Two small ball bearings sit on the hub of a motor, with a spacer between their inner rings. Your part clamps the set against the hub's shoulder with about 600 N. That is well above the 100 N of bearing preload and the 33 N of payload that try to part it.

Measure from the end face of the last inner ring. The aluminium hub runs on 2.54 mm past it, with an M25 × 0.75 outside thread, and nothing may stand past the hub's end. Both inner rings are steel, 4 mm wide, and bonded to the hub as well. The inner ring is Ø27.3 outside. The outer ring stands still, begins at Ø29.8, and its face stands 0.04 mm past the inner one's. A tool can reach the part straight along the axis, but not from the side. It turns at up to 924 rpm and is fitted once, 1,500 times a year.

It's a thin nut, turned from 6061-T6 tube with its thread and clamping face in one chucking, so that it presses squarely. In the same metal as the hub, it grows with it in the heat. The two steel inner rings, 8 mm together, grow less: 60 K warmer, the hub outgrows them by 8 × 60 × 0.0000116 = 0.0056 mm. As 600 N stretches the hub by only about 0.001 mm and squeezes the set by less than that, the whole clamp is lost in a hot motor. The bond between the inner rings and the hub then has to hold the 133 N, which loads it with less than 1 MPa.

The outside is Ø28. That covers the inner ring's whole face and keeps 0.9 clear of the fixed outer ring, which it would rub if it were wider. At 2.5 high it has three turns of thread and ends just short of the hub.

Since a tool only reaches it from the end, four slots 3.2 wide and 0.7 deep cross that face for a four-pin socket. They leave 1.8 of full ring beneath. Tightened to 3 N m it clamps with about 3/(0.2 × 0.025) = 600 N. Thread locker keeps it there.

CAD program (CadQuery, mm):

```python
"""Lock ring. Tightened to 3 N m against the last inner ring, and locked with adhesive.

z = 0 is the slotted face; the face at z = 2.5 presses on the inner ring.
"""

import cadquery as cq

CHAMFER = 0.3
BEARING_BORE = 25
LOCK_D, LOCK_H = 28, 2.5
LOCK_SLOT_W, LOCK_SLOT_DEPTH = 3.2, 0.7  # for a four-pin socket


ring = (
    cq.Workplane("XY")
    .circle(LOCK_D / 2)
    .extrude(LOCK_H)
    .edges("%CIRCLE")
    .chamfer(CHAMFER)
    .faces(">Z")
    .workplane()
    .hole(BEARING_BORE)
)

slots = (
    cq.Workplane("XY")
    .polarArray(LOCK_D / 2, 0, 360, 4)
    .rect(LOCK_D / 2, LOCK_SLOT_W)
    .extrude(LOCK_SLOT_DEPTH)
)

result = ring.cut(slots)
```
